This is the floor of a small quadcopter, and everything else is stacked on it. Measure from the craft's centre, x forward, y left, in mm.

- Four arms: M3 screws from above at (±22.7, ±24.9) and (±28.4, ±33.1). They must tighten with one tool.
- Two circuit boards: M3 on 30.5 squares centred at x 0 and x -45.5, screwed from below.
- Two tail posts: M3 at (-72.3, ±14).
- Camera cage: two 2 mm sides at y ±10 to ±12, each with a tab from x 27 to 33; one M3 screw at (34, 0).
- A hatch under the front board, with a flush cover 1.5 thick and 22 square. Its 8 mm wide ears take M3 screws from below at (0, ±15).

Each arm lifts with 16 N, 69 mm outboard of its outer screw. A 2 mm roof, 13 mm above, shares that moment. Outdoor use, 400 a year.

The plate locates the whole craft, but with a roof above it the arms load it mainly in its own plane: 16 x 69 / 15.5 = 71 N an arm. Phenolic laminate 3 mm thick, drilled and routed, is enough for that and needs no tooling.

For one-tool tightening, the arm and cover screws go into M3 broaching nuts pressed into 4.2 mm holes. The lobes at the outer arm screws have a 4.8 mm radius, which leaves 2.7 mm round each nut hole. Board, tail and cage screws pass 3.2 mm holes.

The hatch is 18 mm square, so the 22 mm cover laps it by 2 mm a side. Its rebate is 1.5 mm deep with 0.3 mm play, and is cut with the underside up. The slots for the cage tabs have 0.2 mm play. Their corners are relieved sideways, so that the tabs' ends bear on flat faces. A second window, 11 x 20 mm, saves mass.

The model, in build123d:

```python
"""Bottom plate."""

from math import acos, atan2, cos, degrees, hypot, radians, sin
from build123d import *

M3_CLEAR = 3.2
PRESS_NUT_HOLE = 4.2
BOTTOM_T = 3
LOBE_R, TAIL_R, WINDOW_R = 4.8, 4, 1.5
TAIL_X, TAIL_Y = -72.3, 14
COVER_T, COVER_SIDE, COVER_LAP, COVER_SCREW_Y, COVER_PLAY = 1.5, 18, 2, 15, 0.3  # lower cover
MOTOR_X, MOTOR_Y = 68, 89.6
ARM_ANGLE = 55
ARM_SCREWS = (69, 79)  # from the motor's axis: the closed hole, the open slot
CAGE_T = 2
CAGE_Y = 10
LOWER_TAB = (27, 33)
TAB_PLAY = 0.2
BLOCK_SCREW_X = 34
STACK = 30.5
FC_X = -45.5
SIDES = (-1, 1)


def polar(r, angle, about=(0, 0)):
    return about[0] + r * cos(radians(angle)), about[1] + r * sin(radians(angle))


def on_arm(along, across=0, end=1, side=1):
    """x, y of a point that lies inboard of a motor along its arm; across counts away from the frame's middle."""
    x, y = polar(across, ARM_ANGLE - 90, polar(-along, ARM_ANGLE, (MOTOR_X, MOTOR_Y)))
    return end * x, side * y


def belt(*circles):
    """The face inside a belt laid anticlockwise round circles (x, y, r); it passes inside those with a negative r."""
    pairs = list(zip(circles, circles[1:] + circles[:1]))
    normals = [degrees(atan2(b[1] - a[1], b[0] - a[0]) - acos((a[2] - b[2]) / hypot(b[0] - a[0], b[1] - a[1]))) for a, b in pairs]
    edges = []
    for (a, b), before, after in zip(pairs, normals[-1:] + normals, normals):
        turn = (after - before) % 360 if a[2] > 0 else -((before - after) % 360)
        edges.append(Edge.make_three_point_arc(*(polar(a[2], before + turn * f, a) for f in (0, 0.5, 1))))
        edges.append(Edge.make_line(polar(a[2], after, a), polar(b[2], after, b)))
    return Face(Wire(edges))


def both_sides(*circles):
    """The circles of the right side, rear to front, and their mirror images back along the left."""
    return circles + tuple((x, -y, r) for x, y, r in reversed(circles) if y)


def square(pitch, x=0):
    return [(x + i * pitch / 2, j * pitch / 2) for i in SIDES for j in SIDES]


OUTER_SCREW, INNER_SCREW = (on_arm(along) for along in ARM_SCREWS)
ARM_HOLES = [on_arm(along, 0, end, side) for end in (1, -1) for side in SIDES for along in ARM_SCREWS]
STACK_HOLES = square(STACK) + square(STACK, FC_X)
TAIL_HOLES = [(TAIL_X, side * TAIL_Y) for side in SIDES]
COVER_HOLES = [(0, side * COVER_SCREW_Y) for side in SIDES]
BLOCK_HOLE = (BLOCK_SCREW_X, 0)
TAIL_EDGE = ((TAIL_X, -TAIL_Y, TAIL_R), (FC_X - STACK / 2, -STACK / 2, 5), (-42, -28.5, -8), (-OUTER_SCREW[0], -OUTER_SCREW[1], LOBE_R))
WAIST_EDGE = ((-8, -33, -12), (8, -33, -12))
FRONT_LOBE = (OUTER_SCREW[0], -OUTER_SCREW[1], LOBE_R)


def cover_outline(grow=0):
    """The lower cover: a square with an ear for each screw."""
    corner, neck = COVER_SIDE / 2 + COVER_LAP - 2, COVER_SIDE / 2 + COVER_LAP + 2.1
    half = ((-corner, -corner, 2), (-6.2, -neck, -2), (0, -COVER_SCREW_Y, 4), (6.2, -neck, -2), (corner, -corner, 2))
    return belt(*((x, y, r + grow) for x, y, r in both_sides(*half)))


def tab_slots(tab):
    """For one tab of each cage side; the corners are relieved sideways, so that the ends bear flat."""
    length, width, relief = tab[1] - tab[0] + TAB_PLAY, CAGE_T + TAB_PLAY, 1.6
    with BuildSketch() as slots:
        with Locations([(sum(tab) / 2, side * (CAGE_Y + CAGE_T / 2)) for side in SIDES]):
            Rectangle(length, width)
            with GridLocations(length - relief, 0, 2, 1):
                SlotCenterToCenter(width, relief, rotation=90)
    return slots.sketch


with BuildPart() as plate:
    with BuildSketch():
        add(belt(*both_sides(*TAIL_EDGE, *WAIST_EDGE, FRONT_LOBE, (36, -22, -6), (33.5, -11.5, 4))))
        RectangleRounded(COVER_SIDE, COVER_SIDE, WINDOW_R, mode=Mode.SUBTRACT)
        with Locations((-35, 0)):  # lightening window
            RectangleRounded(11, 20, WINDOW_R, mode=Mode.SUBTRACT)
        add(tab_slots(LOWER_TAB), mode=Mode.SUBTRACT)
        with Locations(STACK_HOLES + TAIL_HOLES + [BLOCK_HOLE]):
            Circle(M3_CLEAR / 2, mode=Mode.SUBTRACT)
        with Locations(ARM_HOLES + COVER_HOLES):
            Circle(PRESS_NUT_HOLE / 2, mode=Mode.SUBTRACT)
    extrude(amount=BOTTOM_T)
    extrude(cover_outline(COVER_PLAY), amount=COVER_T, dir=(0, 0, 1), mode=Mode.SUBTRACT)

result = plate.part
```
